- Receives a 2.4 GHz transmitter at 60 m, inside a foam toy aircraft.
- Soldered in a 0.7 mm hole of a circuit board 0.8 mm thick. The board's own track adds about 5 mm of radiating length.
- Room, from the hole at the board's top face: a hollow under the foam that ends 18 mm aft. Its roof falls aft: about 9.4 mm up at 16 mm, 8.4 mm at the end.
- A plastic bridge runs fore and aft 2 mm to one side of the hole, up to 4 mm above the board.
- Load: only its own weight, and the shaking of four small motors.
- 100,000 a year.

A quarter wave at 2.44 GHz is 300/2.44/4 = 30.7 mm. The track gives about 5 mm, so the wire has to supply some 25.7 mm.

The hollow isn't tall enough for that upright, so the wire rises 8.8 mm and then runs 16 mm aft, level. The bend has a radius of 1.5 mm, three times the wire's diameter, so the wire doesn't crack. Through the board and 0.7 mm beyond for solder, the total comes to 25.7 mm.

It is 0.5 mm copper wire, cut and bent once. That solders directly, passes the 0.7 mm hole with ease and stands up without a holder. Its top is 9.05 mm above the board, just under the foam, and it runs beside the bridge without touching it. The range is still to be tested.

CAD program (FreeCAD, mm):

```python
"""Aerial."""

import FreeCAD as App
import Part
from FreeCAD import Vector

BOARD_T = 0.8
AERIAL_D = 0.5
AERIAL_R = 1.5
AERIAL_RISE, AERIAL_RUN, TAIL = 8.8, 16, 0.7  # with its track, a quarter wave at 2.4 GHz; how far solder tails stand out

bottom = -BOARD_T - TAIL
bend_z = AERIAL_RISE - AERIAL_R

upright = Part.makeCylinder(AERIAL_D / 2, bend_z - bottom, Vector(0, 0, bottom))

section = Part.Face(Part.Wire(Part.makeCircle(AERIAL_D / 2, Vector(0, 0, bend_z))))
bend = section.revolve(Vector(0, AERIAL_R, bend_z), Vector(-1, 0, 0), 90)

run = Part.makeCylinder(AERIAL_D / 2, AERIAL_RUN - AERIAL_R, Vector(0, AERIAL_R, AERIAL_RISE), Vector(0, 1, 0))

aerial = upright.multiFuse([bend, run]).removeSplitter()

result = aerial
Part.show(result)
```
